- Carries the roller that tensions a rover's drive belt by pressing on the belt's back.
- Datum: the hull floor, below the flat face against which the roller is clamped. x points away from the roller.
- Roller: held by an M6 screw, nominally 57.7 mm above the floor. A 15 mm round spacer seats on the clamping face. The belt's middle is at x −11.
- The roller needs at least 7 mm of height adjustment up and down.
- Floor: two M5 studs at x 17, y ±16 mm.
- The hull's side wall stands at x 29.
- Belt force on the roller: 100 N upwards.
- Set with hand tools from above, in a dry hull.
- Quantity: 600 a year.

The roller hangs beside its support, so the belt both lifts the bracket and bends it. One folded angle of 3 mm 5052, laser cut, gives the upright face and the foot without a weld.

The upright has a vertical slot for the M6 screw, 6.6 mm wide with 16 mm between its end centres. That gives 8 mm of adjustment each way, and the 15 mm spacer spans it easily.

The foot is 50 mm wide and ends at x 25, which leaves 4 mm to the wall. Its stud line is the weakest section: 100 N × 28 mm on 39 mm of remaining width, or 58.5 mm³, gives 48 MPa. That is about a quarter of the alloy's yield strength.

Above the bend the upright tapers from 50 to 24 mm, since the full width is needed only at the foot. It is tumbled to take off the burrs.

The part in OpenSCAD (millimetres):

```openscad
// Idler bracket. Origin: on the floor, under the face that the idler is clamped to.

$fn = 96;
eps = 0.01;

PLATE = 3;
BEND_R = 4;
CLEAR_M5 = 5.5;
CLEAR_M6 = 6.6;
TYRE_D = 196;
AXLE_Z = TYRE_D / 2;
TUB_BOTTOM = 65;
FLOOR = TUB_BOTTOM + PLATE;
IDLER_RISE = 27.7;
IDLER_BRACKET_W = 50;
IDLER_FOOT = 25;
IDLER_STUDS = [[17, -16], [17, 16]];

t = PLATE;
half = IDLER_BRACKET_W / 2;
radius = 3;
slot = 16;

// From the bend's sharp outside corner to the start of its radius.
root = BEND_R + t;
bolt = AXLE_Z + IDLER_RISE - FLOOR - root;


module foot() {
    linear_extrude(t)
        hull() {
            translate([root, -half])
                square([1, IDLER_BRACKET_W]);
            for (side = [-1, 1])
                translate([IDLER_FOOT - radius, side * (half - radius)])
                    circle(radius);
        }
}


// The bend runs a little into the walls on both sides of it.
module fold() {
    rotate([90, 0, 0])
        linear_extrude(IDLER_BRACKET_W, center = true)
            polygon(concat(
                [for (a = [180 : 3.75 : 270]) [root + root * cos(a), root + root * sin(a)]],
                [[root + eps, 0], [root + eps, t]],
                [for (a = [270 : -3.75 : 180]) [root + BEND_R * cos(a), root + BEND_R * sin(a)]],
                [[t, root + eps], [0, root + eps]]
            ));
}


// Only the top corners are rounded.
module upright() {
    linear_extrude(t)
        hull() {
            translate([-half, 0])
                square([IDLER_BRACKET_W, 10]);
            offset(r = radius) offset(delta = -radius)
                polygon([[-half, 0], [half, 0], [half, 10], [12, bolt + 17], [-12, bolt + 17], [-half, 10]]);
        }
}


module bolt_slot() {
    translate([0, bolt, -eps])
        linear_extrude(t + 2 * eps)
            hull()
                for (side = [-1, 1])
                    translate([0, side * slot / 2])
                        circle(d = CLEAR_M6);
}


difference() {
    union() {
        foot();
        fold();
        translate([0, 0, root])
            rotate([90, 0, 90])
                upright();
    }

    for (p = IDLER_STUDS)
        translate([p[0], p[1], -eps])
            cylinder(d = CLEAR_M5, h = t + 2 * eps);

    translate([0, 0, root])
        rotate([90, 0, 90])
            bolt_slot();
}
```
